This is the underside of a palm-sized solar toy car, and it carries the drive. Datum: centreline, on the ground under the front axle; y rearward, z up.

- Axles: 1.2 mm wire at z 7.8, y 0 and 70. The front one threads in sideways, the rear one drops in. Wheel faces: x ±14.9 front, ±14.1 rear.
- Motor: 6 mm can, x -7 to 5, axis y 63.4, z 8.4. Gear: 11.2 mm across, x 6.5 to 8.5, on the rear axle. It meets the motor's pinion, 3.2 mm across, x 6 to 9. Centres 6.6 ±0.12 mm.
- Body above: lands at z 9.2 under the nose (half width 3.7 at y -7, 4.3 at y 10; from y 13 to 23 it falls to z 5), z 5 under the sidepods (half width 17.3), z 7.8 behind y 66.4 (half width 11.9). Screws of 1.7 mm (heads 3.2 x 1.4 mm) at y 4.6, 50, 76.6; a 1.7 mm hole at x -6.5, y 73.2. It keeps the rear axle down at z 8.5 and the can at z 11.5. Its front wall, at y 24, has a notch on each side, x 5.8 to 12.6 at the top, z 14.5, whose foot this part closes.
- Two 0.6 mm leads pass x -9.5, y 53.

A hand can put 25 N on any one wheel, shared with the body. 50,000 a year.

The gear centres decide this part. Motor and axle must sit in one piece, and their seats in one half of its mould, so that mismatch between the halves stays out of the 0.12 mm. At 50,000 a year that is an injection moulding, in ABS with 1 mm walls.

Two pairs of jaws, 5.92 mm apart, spring onto the 6 mm can and centre it, with a stop at each end. The rear axle drops into forks with 1.32 mm slots that have a lead-in on top.

The gear reaches down to z 2.2, below the plate at z 4. A closed well with 0.8 mm walls surrounds it and stays 1.1 mm off the ground.

At the front, two lower wishbones end in eyes with 1.4 mm holes, made by side pins. Screw heads sink into pockets 1.6 mm deep. A 1.6 mm peg locates the body close to the rear axle, and a clip with a 1 mm gap pinches both leads.

The model, in build123d:

```python
"""Floor."""

from math import cos, radians, sin, tan
from build123d import *

WALL = 1
BODY_WALL = 1.1  # wall of the body above, inside which the lips stand
DRAFT = 1
LEAN = tan(radians(DRAFT))
RIB_LEAN = 0.6 * LEAN  # inside of the keel
LEAD_IN, ROOT_R = 0.3, 0.3
ACROSS = 25  # further out than any moulding reaches
FIT = 0.15  # at each side of a moulding that lies in another
CLEAR_D = 2
POCKET_D = 3.6
POCKET_H = 1.6
NOSE_SCREW_Y = 4.6
FLOOR_SCREW_Y = 50
TAIL_SCREW_Y = 76.6
PEG_D = 1.6
PEG_L = 2
AXLE_PEG = (-6.5, 73.2)  # sets the body on the floor, next to the rear axle
WHEELBASE = 70
TYRE_D = 15.6
AXLE_Z = TYRE_D / 2
AXLE_D = 1.2
AXLE_PLAY = 0.2
FRONT_HUB_X, FRONT_HUB_D, FRONT_HUB_T = 14.6, 8, 1.3  # x of the outer face
EYE_D = 3.6
REAR_HUB_X, REAR_HUB_D = 13.8, 7.2  # split at the axle's height
FORK_X, FORK_L, FORK_RISE, FORK_PLAY = 9.8, 3.8, 1.5, 0.12  # two forks of the floor set the rear axle fore and aft
MODULE = 0.3
PINION_TEETH = 8
GEAR_TEETH = 36
CENTRES = MODULE * (PINION_TEETH + GEAR_TEETH) / 2  # one half of the floor's mould holds it to 0.12, play and run-out included; the teeth run on over 0.13 either way
MOTOR_RISE = 5  # degrees above the axle
MOTOR_Y, MOTOR_Z = WHEELBASE - CENTRES * cos(radians(MOTOR_RISE)), AXLE_Z + CENTRES * sin(radians(MOTOR_RISE))
MOTOR_X = 5  # front face of the can
MOTOR_D = 6
MOTOR_L = 12
MOTOR_MIDDLE = MOTOR_X - MOTOR_L / 2
CRADLE_PITCH, JAW_W, JAW_RISE, JAW_GRIP = 8.4, 1.6, 1.4, 0.04  # the can springs each jaw out by the grip, and it presses with 1 N
STOP_CLEAR_R = 2.2
PINION_GAP, PINION_W = 1, 3
GEAR_X = MOTOR_X + PINION_GAP + PINION_W / 2  # middle of both rows of teeth
BLISTER_R, BLISTER_W, BLISTER_WALL = 5.9, 3.4, 0.8  # the closed well under the gear clears the ground by 1.1
CLIP_X, CLIP_Y, CLIP_L, CLIP_H, CLIP_GAP = -9.5, 53, 2, 3, 1  # the clip pinches both leads
NOSE_PLAN = [(4.5, 26.8), (4.3, 10), (4, 0), (3.6, -10), (3.2, -17), (2.7, -20.5), (1.8, -23), (0, -23.9)]  # half width at the seam, y
SEAM_Z, SEAM_DROP, SEAM_SAG = 9.2, (13, 23), 1.1  # the seam curves down to the floor between these y
ARM_ROOT_X, ARM_TIP_X, ARM_ROOT_T, ARM_TIP_T = 3.6, FRONT_HUB_X - FRONT_HUB_T, 2.1, 1.6  # to bear a hand
LOWER_ARMS, LOWER_ARM_Z = [(-2.9, 1.8, -1.4, 1.4), (7.2, 1.4, 1.8, 1.1)], (7.45, 6)
UPPER_LEDGE, LOWER_LEDGE = (4.9, -6.1, -0.7), (4.6, -5.4, -0.9)  # x, and from y to y
BRIDGE = (1.2, 3, 1.2)  # between the arms, at the hub
KEEL_FRONT, KEEL_RAKE, KEEL_Z = -7, 1.2, 6.1
KEEL_DROP = (10, 16)  # the keel falls to the floor between these y
AXLE_NOTCH = AXLE_D + 0.5
FLOOR_Z = 4
FLOOR_TOP = FLOOR_Z + WALL
FLOOR_X, FLOOR_BACK = 17.6, 59.3
VANE = [(6.8, 9.4, 9.5), (7.1, 13, 9.4), (8.3, 15.9, 9), (10.7, 18.9, 8.1), (14, 21.2, 6.8), (17, 22.9, 5.6)]  # x, y, top
LIP_Y, LIP_H, LIP_PLAY = (28, 38), 1.5, 0.2
POD_X, TAIL_X = 17.3, 11.9
POD_FLANK = [(POD_X, 39), (16.9, 45), (16.1, 50), (14.9, 55.5), (13.1, 60), (TAIL_X, 64)]
POD_FRONT = [(3.6, 23.5), (12.7, 24.6), (POD_X, 25.6)]
MOUTH_X, MOUTH_TOP = (5.8, 12.6), 14.5  # a notch in the body, closed below by a sill of the floor
SILL_Z, SILL_T = (7.8, 8.9), 1.25
SEAT_Y = (26.8, 55.7)
FLANK_STEP = 0.3  # the body's flank steps in by this, and its inside allows for it
DRUM_R = 7  # the tail is round about the rear axle
TRAY_FRONT = WHEELBASE - REAR_HUB_D / 2  # from here back the seam lies at the axle's height
SOCKET_X = 3.8
SOCKET_BACK = 78.5
SOCKET_L = 5
SIDE_VIEW = Plane.YZ  # sketches of y, z


def mirrored(points):
    """The same points on the far side of the car, in reverse order."""
    return [(-x, *rest) for x, *rest in reversed(points) if x]


def outline(plane, *runs):
    """A face on plane through runs of points: a list is a straight chain, a tuple a smooth curve."""
    with BuildSketch(plane) as face:
        with BuildLine():
            for run, following in zip(runs, runs[1:] + runs[:1]):
                if isinstance(run, tuple):
                    Spline(*run)
                elif len(run) > 1:
                    Polyline(*run)
                if run[-1] != following[0]:
                    Line(run[-1], following[0])
        make_face()
    return face.sketch


def nose_plan(z, inset=0.0, lean=LEAN):
    """The nose from above at height z."""
    inset += (z - SEAM_Z) * lean
    half = [(x - inset, y) for x, y in NOSE_PLAN[:-2]] + [(max(x - inset * 0.8, 0), y + inset * 0.7) for x, y in NOSE_PLAN[-2:-1]] + [(0, NOSE_PLAN[-1][1] + inset)]
    return outline(Plane.XY.offset(z), tuple(half + mirrored(half)))


def seam(start):
    """The line on which the nose stands on the keel, from start to the sidepods."""
    front, back = SEAM_DROP
    return [(start, SEAM_Z), (front, SEAM_Z)], ((front, SEAM_Z), ((front + back) / 2, SEAM_Z - SEAM_SAG), (back, FLOOR_TOP))


def front_y(x):
    """The foot of the front wall's face, between the nose and the outer edge of the mouth."""
    (x0, y0), (x1, y1) = POD_FRONT[:2]
    return y0 + (y1 - y0) * (x - x0) / (x1 - x0)


def both_sides(shape):
    return [shape, shape.mirror(Plane.YZ)]


def arm_height(x, heights):
    """The middle of a wishbone at x."""
    return heights[0] + (heights[1] - heights[0]) * (x - ARM_ROOT_X) / (ARM_TIP_X - ARM_ROOT_X)


def oval(x, y, z, half_chord, thick):
    with BuildSketch(SIDE_VIEW.offset(x)) as face:
        with Locations((y, z)):
            Ellipse(half_chord, thick / 2)
    return face.sketch


def half_hub(y, inner, outer, diameter, keep):
    """The upper or lower half of a split bearing hub on the near side."""
    with BuildPart() as part:
        with Locations(((inner + outer) / 2, y, AXLE_Z)):
            Cylinder(diameter / 2, outer - inner, rotation=(0, 90, 0))
        chamfer(part.edges().filter_by(GeomType.CIRCLE).sort_by(Axis.X)[-1], LEAD_IN)
        split(bisect_by=Plane.XY.offset(AXLE_Z), keep=keep)
        split(bisect_by=Plane((outer, y, AXLE_Z), z_dir=(-1, 0, -LEAN if keep == Keep.TOP else LEAN)))
    return part.part


def rear_hub(keep):
    return half_hub(WHEELBASE, TAIL_X - WALL / 2, REAR_HUB_X, REAR_HUB_D, keep)


def wishbone(arms, heights, ledge, keep):
    """Two oval arms from the flank to a half hub, on the near side; the front one starts from a ledge."""
    tip, (ledge_x, ledge_front, ledge_back) = ARM_TIP_X + 0.2, ledge
    with BuildPart() as part:
        add(half_hub(0, ARM_TIP_X, FRONT_HUB_X, FRONT_HUB_D, keep))
        for root_y, root_chord, tip_y, tip_chord in arms:
            loft([oval(ARM_ROOT_X, root_y, heights[0], root_chord, ARM_ROOT_T), oval(tip, tip_y, arm_height(tip, heights), tip_chord, ARM_TIP_T)])
        with Locations((tip, 0, heights[1])):
            Box(*BRIDGE, align=(Align.MAX, Align.CENTER, Align.CENTER))
        with BuildSketch(SIDE_VIEW.offset(ledge_x)):
            with Locations(((ledge_front + ledge_back) / 2, heights[0] - 0.05)):
                RectangleRounded(ledge_back - ledge_front, ARM_ROOT_T + 0.2, 0.7)
        extrude(amount=ARM_ROOT_X - 0.4 - ledge_x)
    return part.part


def peg(x, y, z, way=1):
    """A locating peg that stands on z, with a lead-in at its tip."""
    with BuildPart() as part:
        with Locations((x, y, z + way * PEG_L / 2)):
            Cylinder(PEG_D / 2, PEG_L)
        chamfer(part.edges().filter_by(GeomType.CIRCLE).sort_by(Axis.Z)[-1 if way > 0 else 0], LEAD_IN)
    return part.part


def turned(x, y, profile):
    """An upright round body through (radius, z) points."""
    with BuildPart() as part:
        revolve(outline(Plane(origin=(x, y, 0), x_dir=(1, 0, 0), z_dir=(0, -1, 0)), [(0, profile[0][1]), *profile, (0, profile[-1][1])]), Axis((x, y, 0), (0, 0, 1)))
    return part.part


def screw_way(y, underside, top):
    """The pocket for a screw's head in the floor, and the hole from there to top."""
    seat = underside + POCKET_H
    return turned(0, y, [(POCKET_D / 2, underside - 1), (POCKET_D / 2, seat), (CLEAR_D / 2, seat), (CLEAR_D / 2, top)])


def block(x, y, z, width, length, height, taper=0.6 * DRAFT):
    """A drafted block that stands on z."""
    with BuildPart() as part:
        with BuildSketch(Plane.XY.offset(z)):
            with Locations((x, y)):
                Rectangle(width, length)
        extrude(amount=height, taper=taper)
    return part.part


def jambs(z):
    """The inner and outer edge of a mouth at height z; it widens downward."""
    flare = (MOUTH_TOP - z) * LEAN
    return MOUTH_X[0] - flare, MOUTH_X[1] + flare


def socket_plan():
    with BuildSketch(Plane.XY.offset(AXLE_Z)) as face:
        with Locations((0, SOCKET_BACK)):
            RectangleRounded(2 * SOCKET_X, SOCKET_L, 0.8, align=(Align.CENTER, Align.MAX))
    return face.sketch


def vane_row(k):
    """The upright section of a vane at its point k: round on top, drafted below."""
    (x, y, top), before, after = VANE[k], VANE[max(k - 1, 0)], VANE[min(k + 1, len(VANE) - 1)]
    way = Vector(after[0] - before[0], after[1] - before[1], 0).normalized()
    half, foot = WALL / 2, FLOOR_Z - 1
    with BuildSketch(Plane((x, y, 0), x_dir=(-way.Y, way.X, 0), z_dir=way)) as face:
        with BuildLine():
            arc = ThreePointArc((-half, top - half), (0, top), (half, top - half))
            Polyline(arc @ 1, (half + (top - foot) * LEAN, foot), (-half - (top - foot) * LEAN, foot), arc @ 0)
        make_face()
    return face.sketch


def keel_line(lift):
    """The bottom of the keel from the side, raised by lift."""
    return [(KEEL_FRONT + KEEL_RAKE + lift, KEEL_Z + lift), (KEEL_DROP[0], KEEL_Z + lift), (KEEL_DROP[1], FLOOR_Z + lift), (SEAM_DROP[1], FLOOR_Z + lift)]


def keel():
    """The channel under the nose, with the lower wishbones and the eyes of the front axle."""
    with BuildPart() as part:
        loft([nose_plan(z) for z in (FLOOR_Z - 1, SEAM_Z + 1)], ruled=True)
        extrude(outline(SIDE_VIEW, *seam(KEEL_FRONT), keel_line(0)[::-1]), ACROSS, both=True, mode=Mode.INTERSECT)
        add(both_sides(wishbone(LOWER_ARMS, LOWER_ARM_Z, LOWER_LEDGE, Keep.BOTTOM)))
        add(both_sides(half_hub(0, ARM_TIP_X, FRONT_HUB_X, EYE_D, Keep.TOP)))
        with BuildPart(mode=Mode.SUBTRACT):
            loft([nose_plan(z, WALL, -RIB_LEAN) for z in (FLOOR_Z, SEAM_Z + 1)], ruled=True)
            rim = [(SEAT_Y[0], FLOOR_TOP), (SEAT_Y[0], SEAM_Z + 1), (KEEL_FRONT + WALL, SEAM_Z + 1)]
            extrude(outline(SIDE_VIEW, keel_line(WALL)[:-1] + rim), ACROSS, both=True, mode=Mode.INTERSECT)
        with Locations((0, 0, AXLE_Z - AXLE_NOTCH / 2)):
            Box(2 * UPPER_LEDGE[0], AXLE_NOTCH, SEAM_Z, align=(Align.CENTER, Align.CENTER, Align.MIN), mode=Mode.SUBTRACT)
    return part.part


def tray():
    """The lower half of the round tail, with the lower halves of the rear hubs."""
    with BuildPart() as part:
        with Locations((0, WHEELBASE, AXLE_Z)):
            Cylinder(DRUM_R, 2 * TAIL_X, rotation=(0, 90, 0))
        with Locations((0, TRAY_FRONT, FLOOR_Z)):
            Box(2 * ACROSS, ACROSS, AXLE_Z - FLOOR_Z, align=(Align.CENTER, Align.MIN, Align.MIN), mode=Mode.INTERSECT)
        with BuildPart(mode=Mode.SUBTRACT):
            with Locations((0, WHEELBASE, AXLE_Z)):
                Cylinder(DRUM_R - WALL, 2 * (TAIL_X - WALL), rotation=(0, 90, 0))
            split(bisect_by=Plane.XY.offset(FLOOR_TOP))
        extrude(socket_plan(), FLOOR_TOP - AXLE_Z)
        add(both_sides(rear_hub(Keep.BOTTOM)))
    return part.part


def fork():
    """The near fork of the rear axle before it is slotted. It is part of the tray's wall up to the seam, and stands inside the body above it."""
    with BuildPart() as part:
        add(block(FORK_X, WHEELBASE, FLOOR_TOP, WALL, FORK_L, AXLE_Z + FORK_RISE - FLOOR_TOP))
        add(block(FORK_X + WALL / 2, WHEELBASE, FLOOR_TOP, WALL + 0.4, FORK_L - 2 * FIT, AXLE_Z - FLOOR_TOP))
    return part.part


def open_slot(y, half, foot, top, radius):
    """From the side: an upright slot with round corners at its foot and a lead-in at its top."""
    side = [(half, foot), (half, top - 2 * LEAD_IN), (half + LEAD_IN, top)]
    with BuildSketch(SIDE_VIEW) as face:
        with Locations((y, 0)):
            Polygon(*side, *mirrored(side), align=None)
        fillet(face.vertices().group_by(Axis.Y)[0], radius)
    return face.sketch


def blister(wall=0.0):
    """The room for the gear where it dips through the floor; with wall, the closed well round it."""
    radius = BLISTER_R + wall
    foot = AXLE_Z - radius - 0.1
    with BuildPart() as part:
        add(block(GEAR_X, WHEELBASE, foot, BLISTER_W - 0.1 + 2 * wall, ACROSS, FLOOR_TOP - wall / 2 - foot, -0.6 * DRAFT))
        with Locations((GEAR_X, WHEELBASE, AXLE_Z)):
            Cylinder(radius, ACROSS, rotation=(0, 90, 0), mode=Mode.INTERSECT)
    return part.part


def cradle():
    """Two pairs of jaws that spring onto the motor's can and centre it, between a stop for each end."""
    gap, rise = MOTOR_D / 2 - JAW_GRIP, MOTOR_Z - FLOOR_TOP
    with BuildPart() as part:
        add([block(MOTOR_MIDDLE + side * CRADLE_PITCH / 2, MOTOR_Y, FLOOR_TOP, JAW_W, 2 * (gap + WALL), rise + JAW_RISE) for side in (1, -1)])
        extrude(open_slot(MOTOR_Y, gap, MOTOR_Z - MOTOR_D / 2, MOTOR_Z + JAW_RISE, 2 * ROOT_R), ACROSS, both=True, mode=Mode.SUBTRACT)
        # The stop at the back stays under the leads, that at the front outside the pinion
        add(block(MOTOR_X - MOTOR_L - FIT - WALL / 2, MOTOR_Y, FLOOR_TOP, WALL, MOTOR_D - 1, rise - 1))
        with BuildPart():
            reach = STOP_CLEAR_R + WALL
            add(block(MOTOR_X + FIT + WALL / 2, MOTOR_Y - reach / 2, FLOOR_TOP, WALL, reach, rise - 0.4))
            with Locations((MOTOR_X, MOTOR_Y, MOTOR_Z)):
                Cylinder(STOP_CLEAR_R, MOTOR_L, rotation=(0, 90, 0), mode=Mode.SUBTRACT)
    return part.part


def screw_ways():
    """What the floor's three screws need of it; the tail screw's pocket is open to the back."""
    tail = screw_way(TAIL_SCREW_Y, FLOOR_Z, AXLE_Z) + block(0, TAIL_SCREW_Y + POCKET_D / 2, FLOOR_Z - 1, POCKET_D, POCKET_D, POCKET_H + 1, 0)
    return [screw_way(y, z, z + POCKET_H + WALL) for y, z in ((NOSE_SCREW_Y, KEEL_Z), (FLOOR_SCREW_Y, FLOOR_Z))] + [tail]


def sill():
    """The wall under the near mouth, flush with the front of the sidepod."""
    inner, outer = jambs(FLOOR_TOP)
    edge = [(x, front_y(x)) for x in (inner + FIT, outer - FIT)]
    with BuildPart() as part:
        extrude(outline(Plane.XY.offset(FLOOR_TOP), edge + [(x, y + SILL_T) for x, y in edge[::-1]]), SILL_Z[1] - FLOOR_TOP + 1, dir=(0, 0, 1), taper=DRAFT)
        split(bisect_by=Plane((inner, 0, SILL_Z[0]), z_dir=(SILL_Z[1] - SILL_Z[0], 0, inner - outer)))
    return part.part


def on_axis(x, y, z, way=1, turn=0):
    """A place whose z points across the car, and whose x points to the tail, turned up by turn."""
    return Plane((x, y, z), x_dir=(0, cos(radians(turn)), sin(radians(turn))), z_dir=(way, 0, 0)).location


with BuildPart() as floor:
    # Plate, vanes, sills, keel and tray
    half = [(VANE[2][0] - 3, KEEL_DROP[1]), *[(x - 0.2, y + 0.2) for x, y, _ in VANE[3:]], (FLOOR_X, VANE[-1][1] + 0.1), (FLOOR_X, FLOOR_BACK), (TAIL_X + 2, FLOOR_BACK), POD_FLANK[-1], (TAIL_X, TRAY_FRONT + 1)]
    with BuildSketch(Plane.XY.offset(FLOOR_Z)) as plate:
        Polygon(*half, *mirrored(half), align=None)
        fillet([v for v in plate.vertices() if abs(v.Y - FLOOR_BACK) < 0.01], 1)
    extrude(amount=WALL, dir=(0, 0, 1))
    with BuildPart(mode=Mode.PRIVATE) as vane:
        loft([vane_row(k) for k in range(len(VANE))])
        split(bisect_by=Plane.XY.offset(FLOOR_Z))
        # It ends round, on the plate's corner
        x, y, top = VANE[-1]
        end = FLOOR_X + 0.05 - x
        add(turned(x, y, [(end, FLOOR_Z), (end - 0.02, top - 0.3), (end - 0.3, top + 0.05)]))
    add(both_sides(vane.part))
    add(both_sides(sill()))
    add(keel())
    add(tray())
    # The drive: a closed well under the gear, the axle's forks and the motor's cradle
    add(blister(BLISTER_WALL))
    add(blister(), mode=Mode.SUBTRACT)
    add(both_sides(fork()))
    add(cradle())
    # Lips that back the flanks, the clip for the leads, the peg and the pads of the screws
    with Locations(*[(side * (POD_X - FLANK_STEP - BODY_WALL - LIP_PLAY - WALL / 2), sum(LIP_Y) / 2, FLOOR_TOP + LIP_H / 2) for side in (1, -1)]):
        Box(WALL, LIP_Y[1] - LIP_Y[0], LIP_H)
    with BuildPart() as clip:
        with Locations(*[(CLIP_X + side * (CLIP_GAP + WALL) / 2, CLIP_Y, FLOOR_TOP + CLIP_H / 2) for side in (1, -1)]):
            Box(WALL, CLIP_L, CLIP_H)
        chamfer(clip.edges().group_by(Axis.Z)[-1].filter_by(Axis.Y).sort_by(Axis.X)[1:3], LEAD_IN)
    add(peg(*AXLE_PEG, FLOOR_TOP))
    pad = POCKET_D + 2 * WALL
    add(block(0, NOSE_SCREW_Y, KEEL_Z + WALL, pad + WALL, pad, POCKET_H))
    add(turned(0, FLOOR_SCREW_Y, [(pad / 2, FLOOR_TOP), (pad / 2, FLOOR_TOP + POCKET_H)]))
    add(screw_ways(), mode=Mode.SUBTRACT)
    # The rear axle's slot through forks and hubs, and the holes of the front eyes
    half = (AXLE_D + FORK_PLAY) / 2
    extrude(open_slot(WHEELBASE, half, AXLE_Z - (AXLE_D + AXLE_PLAY) / 2, AXLE_Z + FORK_RISE, AXLE_D / 2), ACROSS, both=True, mode=Mode.SUBTRACT)
    with Locations((0, 0, AXLE_Z)):
        Cylinder((AXLE_D + AXLE_PLAY) / 2, 2 * ACROSS, rotation=(0, 90, 0), mode=Mode.SUBTRACT)
    with Locations(*[on_axis(side * (FRONT_HUB_X - LEAD_IN), 0, AXLE_Z, side) for side in (1, -1)]):
        Cone((AXLE_D + AXLE_PLAY) / 2, (AXLE_D + AXLE_PLAY) / 2 + LEAD_IN, LEAD_IN, align=(Align.CENTER, Align.CENTER, Align.MIN), mode=Mode.SUBTRACT)

result = floor.part
```
